We need the rear half of a pneumatic gripper's housing, 1,500 a year. Datum: middle of the rear face, z forward.

- Piston: 32 mm seal, sliding. The bore is closed at z 12, where a steel latch disc is bonded by its 23 mm hub. The hub is 2.5 mm high and leaves a ring groove round it for the port's air.
- Front housing: same 50 mm square outline, seam at z 50.5, 38 mm socket, 1.5 mm O-ring cord. The next part inside starts at z 55.15.
- Four M5 x 40 screws from the rear on a 36 mm square, entering the front housing's threads by about 9 mm.
- 3 mm dowel, 10 long, half in each housing, at radius 23, -65° from x.
- Adapter: four M6 on a 20 mm square, 12 H7 recess, 4 H7 pin hole at x 15.
- Bracket on -y: two M5, 14.5 apart, z 6.5.
- G1/8 port on +y at z 9.5, feeding the bore's closed end.
- 4 mm round switches on both x sides, in pairs 10 mm apart, laid in from the side near the rear.

Proof pressure 9 bar; magnets work inside.

The switch slots are undercut and run the full length, so an extruded profile gives them for nothing. 6063-T6 extrudes well, is non-magnetic and takes an anodised bore for the seal. The profile is sawn, bored on the lathe and drilled on the mill.

The slots are 4.4 mm round with a 3.1 mm mouth, widened to 4.2 mm at the rear so a switch drops in sideways. About 4.9 mm of wall stays between slot and bore.

A 37.9 mm spigot, 4.5 mm long, centres the front housing and carries the O-ring groove. The bore's mouth has a 20° lead-in, 1.5 mm long, for the piston seal.

The screw heads sit in counterbores with seats at z 19.5: 31 mm to the seam leaves 9 mm of thread in the front. The port is centred 2.5 mm below the bore's floor, so it breaks into the corner behind the bonded disc. The H7 holes are cut 0.02 mm over size because anodising closes them.

The part in CadQuery (millimetres):

```python
"""Rear body. Cylinder with a blind bore and a sealed spigot. Origin: middle of the rear face."""

import math
import cadquery as cq

M5 = (5, 0.8, 4.2)
M6 = (6, 1.0, 5.0)
G18 = (9.728, 0.907, 8.8)  # G1/8 to ISO 228-1
DRILL_POINT = 140
EDGE = 0.3  # edge break and lead-in
FINE_EDGE = 0.2
SEAL_LEAD = 1.5  # length of the 20 degree lead-in that a seal passes
SEAL_FLARE = SEAL_LEAD * math.tan(math.radians(20))
PILOT_PLAY = 0.1  # on diameter, off the shaft; anodising takes 0.03 of it
COAT_ROOM = 0.02  # an H7 hole is cut this much over its size; anodising takes 0.015 of it
WIDTH = 50
CORNER_R = 3
BAND_W = 26
BAND_H = 0.5
SLOT_PITCH = 10  # C-slots for 4 mm round cylinder switches
SLOT_D = 4.4
SLOT_MOUTH = 3.1
SLOT_CENTRE = 2.4  # depth under the band
SLOT_LIP_R = 0.3
SLOT_SIDES = (-1, 1)
HALF = WIDTH / 2
FLANK = HALF - BAND_H
SEAM_Z = 50.5
SEAM_EDGE = 0.15
ENTRY_W = 4.2
ENTRY_L = 16.5  # to the centre of its round end
MOUNT_PITCH = 14.5
MOUNT_END = 6.5  # from the rear face
MOUNT_THREAD, MOUNT_DRILL = 6, 7.3  # depths
BORE = 32
FLOOR_Z = 12  # blind bore
SOCKET_D = 38
SPIGOT_L = 4.5
SPIGOT_Z = SEAM_Z + SPIGOT_L
GLAND_H, GLAND_W = 1.2, 2  # squeezes the cord by 20%
SPIGOT_RING_Z = SEAM_Z + 2.4
PORT_THREAD, PORT_DRILL = 11.5, 13  # to the tips of tap and drill
GRIP_PORT_Z = FLOOR_Z - 2.5  # opens into the corner of the bore, behind the latch disc
TIE_PITCH = 36
TIE_HOLE_D = 5.5
HEAD_ROOM_D = 9.5
TIE_SEAT_Z = 19.5
DOWEL_L = 10
DOWEL_R, DOWEL_ANGLE = 23, -65
DOWEL_AT = (DOWEL_R * math.cos(math.radians(DOWEL_ANGLE)), DOWEL_R * math.sin(math.radians(DOWEL_ANGLE)))
DOWEL_PRESS_D, DOWEL_PILOT_D, DOWEL_DRILL = 2.98, 2.8, 7
ADAPTER_PITCH = 20
ADAPTER_THREAD, ADAPTER_DRILL = 8, 9.6
CENTRING_D, CENTRING_DEPTH = 12 + COAT_ROOM, 3
PIN_D, PIN_AT = 4 + COAT_ROOM, (15, 0)
PIN_REAM, PIN_PILOT_D, PIN_DRILL = 6, 3.8, 7


def turned(*points):
    """A half section (radius, z) revolved about Z."""
    return cq.Workplane("XZ").polyline(points).close().revolve(360, (0, 0, 0), (0, 1, 0))


def placed(tool, plane, points=((0, 0),)):
    """Copies of a tool at points of a plane, its Z along the normal."""
    return cq.Workplane(plane).pushPoints(points).eachpoint(lambda loc: tool.val().moved(loc), True)


def point_length(drill):
    return drill / 2 / math.tan(math.radians(DRILL_POINT / 2))


def blind_hole(d, depth, drill, drilled, flat=False):
    """Half section of a chamfered hole under z = 0: tapped or reamed to depth, drilled further."""
    tip = drilled if flat else drilled + point_length(drill)
    return [(0, 0), (d / 2 + FINE_EDGE, 0), (d / 2, -FINE_EDGE), (d / 2, -depth),
            (drill / 2, -depth), (drill / 2, -drilled), (0, -tip)]


def tapped_hole(thread, depth, drilled, flat=False):
    return blind_hole(thread[0], depth, thread[2], drilled, flat)


def recess(d, depth):
    """Half section of a chamfered counterbore under z = 0."""
    return [(0, 0), (d / 2 + EDGE, 0), (d / 2, -EDGE), (d / 2, -depth), (0, -depth)]


def groove(root_d, outer_d, z, width):
    """Half section of a ring groove centred on z."""
    return [(root_d / 2, z - width / 2), (outer_d / 2, z - width / 2),
            (outer_d / 2, z + width / 2), (root_d / 2, z + width / 2)]


def side_plane(x, y, z):
    """The band that looks along (x, y), with its origin at height z and its y axis up."""
    return cq.Plane(origin=(x * HALF, y * HALF, z), xDir=(-y, x, 0), normal=(x, y, 0))


def square_of(pitch):
    return [(x * pitch / 2, y * pitch / 2) for x, y in ((1, 1), (-1, 1), (-1, -1), (1, -1))]


def profile():
    """Rounded square with a raised band on each side."""
    bar = cq.Workplane("XY").rect(2 * FLANK, 2 * FLANK).extrude(SEAM_Z).edges("|Z").fillet(CORNER_R)
    band = (
        cq.Workplane("XY")
        .polyline([(FLANK, -BAND_W / 2 - BAND_H), (HALF, -BAND_W / 2),
                   (HALF, BAND_W / 2), (FLANK, BAND_W / 2 + BAND_H)])
        .close()
        .extrude(SEAM_Z)
    )
    for i in range(4):
        bar = bar.union(band.rotate((0, 0, 0), (0, 0, 1), 90 * i))
    return bar


def switch_slot():
    """A switch slot, with rounded lips."""
    return (
        cq.Workplane("XY")
        .center(-SLOT_CENTRE, 0)
        .circle(SLOT_D / 2)
        .extrude(SEAM_Z)
        .union(cq.Workplane("XY").center(-SLOT_CENTRE / 2, 0).rect(SLOT_CENTRE, SLOT_MOUTH).extrude(SEAM_Z))
        .union(cq.Workplane("XY").center(BAND_H / 2, 0).rect(BAND_H, SLOT_D).extrude(SEAM_Z))
        .edges("|Z")
        .filter(lambda e: math.isclose(abs(e.Center().y), SLOT_MOUTH / 2, abs_tol=1e-4))
        .fillet(SLOT_LIP_R)
    )


SPIGOT_R = (SOCKET_D - PILOT_PLAY) / 2
SPIGOT_OUTSIDE = [(SPIGOT_R, SEAM_Z), (SPIGOT_R, SPIGOT_Z - EDGE), (SPIGOT_R - EDGE, SPIGOT_Z)]
BODY_INSIDE = [(BORE / 2, FLOOR_Z), (BORE / 2, SPIGOT_Z - SEAL_LEAD), (BORE / 2 + SEAL_FLARE, SPIGOT_Z)]
REAR = cq.Plane(origin=(0, 0, 0), xDir=(1, 0, 0), normal=(0, 0, -1))

body = profile().faces("<Z").edges().chamfer(EDGE).faces(">Z").edges().chamfer(SEAM_EDGE)

slot = switch_slot()
for side in SLOT_SIDES:
    for y in (-SLOT_PITCH / 2, SLOT_PITCH / 2):
        body = body.cut(slot.translate((HALF, y, 0)).rotate((0, 0, 0), (0, 0, 1), 90 - 90 * side))

# Switch entries
for side in SLOT_SIDES:
    body = body.cut(
        cq.Workplane(side_plane(side, 0, 0))
        .rarray(SLOT_PITCH, 1, 2, 1)
        .slot2D(2 * ENTRY_L + ENTRY_W, ENTRY_W, 90)
        .extrude(-SLOT_CENTRE)
    )

# Side mounting holes, M5
body = body.cut(placed(turned(*tapped_hole(M5, MOUNT_THREAD, MOUNT_DRILL)),
                       side_plane(0, -1, MOUNT_END), [(-MOUNT_PITCH / 2, 0), (MOUNT_PITCH / 2, 0)]))

# Spigot with its O-ring groove, and the bore with its lead-in
body = (
    body.union(turned((0, SEAM_Z), *SPIGOT_OUTSIDE, (0, SPIGOT_Z)))
    .cut(turned(*groove(SOCKET_D - 2 * GLAND_H, SOCKET_D, SPIGOT_RING_Z, GLAND_W)))
    .cut(turned((0, FLOOR_Z), *BODY_INSIDE, (0, SPIGOT_Z)))
)

# Grip port G1/8
body = body.cut(placed(turned(*tapped_hole(G18, PORT_THREAD, PORT_DRILL, flat=True)),
                       side_plane(0, 1, GRIP_PORT_Z)))

# Dowel seat
body = body.cut(turned(*blind_hole(DOWEL_PRESS_D, DOWEL_L / 2, DOWEL_PILOT_D, DOWEL_DRILL))
                .translate((*DOWEL_AT, SEAM_Z)))

# Tie screw holes and the adapter's holes in the rear face
body = (
    body.cut(cq.Workplane(REAR).pushPoints(square_of(TIE_PITCH)).circle(TIE_HOLE_D / 2).extrude(-SEAM_Z))
    .cut(placed(turned(*recess(HEAD_ROOM_D, TIE_SEAT_Z)), REAR, square_of(TIE_PITCH)))
    .cut(placed(turned(*tapped_hole(M6, ADAPTER_THREAD, ADAPTER_DRILL)), REAR, square_of(ADAPTER_PITCH)))
    .cut(placed(turned(*blind_hole(PIN_D, PIN_REAM, PIN_PILOT_D, PIN_DRILL)), REAR, [PIN_AT]))
    .cut(placed(turned(*recess(CENTRING_D, CENTRING_DEPTH)), REAR))
)

result = body
```
